A robot's knee is driven by a worm, and this part joins the gear motor to the knee housing, holds the worm's thrust bearing and encloses the coupling; six are needed a year. With the housing's outer face as datum, there is a 20 mm bore with four M3 clearance holes on a 26 mm circle; the 6 x 17 x 9 bearing reaches from 5.7 mm inside to 3.3 mm outside, the worm shaft ends 10.3 mm outside, and a 14 mm coupling lies from 4.3 to 24.3 mm, with radial M3 set screws at 7.8 and 20.8 mm. The motor has a 16 mm boss, M3 threads on the same 26 mm circle and a 16 mm long shaft, and the worm pushes either way with up to 427 N, and 597 N when freshly greased.

Worm, bearing and motor must share one axis, so spigot, flange face and bearing seat are cut in one set-up, from 26 mm square 6061 bar. The motor's bore and end face are cut from the other end, with the spigot clocked true. Square suits the screws: they run through the corners, with 2.1 mm of wall outside them, and clamp housing, lantern and motor together.

The body is 27 mm long, which leaves 0.7 mm between the two shaft ends inside the coupling. A 16.03 mm bore centres the motor's boss and clears the coupling by 1 mm all round; the 0.7 mm of the coupling that stands in the 15 mm neck has 0.5 mm.

The bearing sits mostly inside the 8 mm long spigot, which saves length. A shoulder 1.7 mm thick takes thrust toward the motor and a bore circlip takes it the other way. At the circlip's groove the spigot's wall is 1.1 mm.

A window of 12 x 19 mm in each of the four sides reaches both set screws of the coupling.

CAD program (CadQuery, mm):

```python
"""Motor lantern. Its spigot holds the worm's thrust bearing, and centres it in the knee housing."""

import cadquery as cq

CLEAR = {3: 3.4, 4: 4.5}
LEAD_IN = 0.3
BOX = 40
OUTSIDE = BOX / 2
SPOT_FACE = 0.3
MOTOR_FACE = OUTSIDE - SPOT_FACE
WINDOW_CORNER = 4
THRUST_BEARING = {"bore": 6, "outside": 17, "width": 9, "flange": 17, "race": 8.8}
THRUST_SEAT = THRUST_BEARING["outside"] - 0.005
GROOVE = 1.1
THRUST_AT = 14
LANTERN, LANTERN_LENGTH, LANTERN_CORNER, LANTERN_WINDOW, LANTERN_WINDOW_AT = 26, 27, 3.5, (12, 19), 15
LANTERN_SEAT, LANTERN_SPIGOT, LANTERN_FLOOR, LANTERN_NECK_D = 20, 8, 5, 15
LANTERN_BEARING_AT, LANTERN_GROOVE_D = THRUST_AT - MOTOR_FACE, 17.8  # DIN 472, 17 x 1
MOTOR_BOSS_D = 16
MOTOR_PCD = 26
REGISTER_PLAY = 0.03
MOTOR_SEAT = MOTOR_BOSS_D + REGISTER_PLAY

spigot = (
    cq.Workplane("XY")
    .circle((LANTERN_SEAT - REGISTER_PLAY) / 2)
    .extrude(-LANTERN_SPIGOT)
    .faces("<Z")
    .chamfer(LEAD_IN)
)

# The stepped bore, as (radius, height): thrust seat with its groove, neck, motor seat
bore = (
    cq.Workplane("XZ")
    .polyline([
        (0, -LANTERN_SPIGOT),
        (THRUST_SEAT / 2 + LEAD_IN, -LANTERN_SPIGOT),
        (THRUST_SEAT / 2, -LANTERN_SPIGOT + LEAD_IN),
        (THRUST_SEAT / 2, LANTERN_BEARING_AT - GROOVE),
        (LANTERN_GROOVE_D / 2, LANTERN_BEARING_AT - GROOVE),
        (LANTERN_GROOVE_D / 2, LANTERN_BEARING_AT),
        (THRUST_SEAT / 2, LANTERN_BEARING_AT),
        (THRUST_SEAT / 2, LANTERN_BEARING_AT + THRUST_BEARING["width"]),
        (LANTERN_NECK_D / 2, LANTERN_BEARING_AT + THRUST_BEARING["width"]),
        (LANTERN_NECK_D / 2, LANTERN_FLOOR),
        (MOTOR_SEAT / 2, LANTERN_FLOOR),
        (MOTOR_SEAT / 2, LANTERN_LENGTH - LEAD_IN),
        (MOTOR_SEAT / 2 + LEAD_IN, LANTERN_LENGTH),
        (0, LANTERN_LENGTH),
    ])
    .close()
    .revolve(360, (0, 0), (0, 1))
)

bolt_holes = (
    cq.Workplane("XY")
    .polarArray(MOTOR_PCD / 2, 45, 360, 4)
    .circle(CLEAR[3] / 2)
    .extrude(LANTERN_LENGTH)
)

lantern = (
    cq.Workplane("XY")
    .rect(LANTERN, LANTERN)
    .extrude(LANTERN_LENGTH)
    .edges("|Z")
    .fillet(LANTERN_CORNER)
    .union(spigot)
    .cut(bore)
    .cut(bolt_holes)
)

window = cq.Sketch().rect(*LANTERN_WINDOW).vertices().fillet(WINDOW_CORNER + 0.5)
for side in ("XZ", "YZ"):
    lantern = lantern.cut(
        cq.Workplane(side, origin=(0, 0, LANTERN_WINDOW_AT))
        .placeSketch(window)
        .extrude(LANTERN, both=True)
    )

result = lantern
```
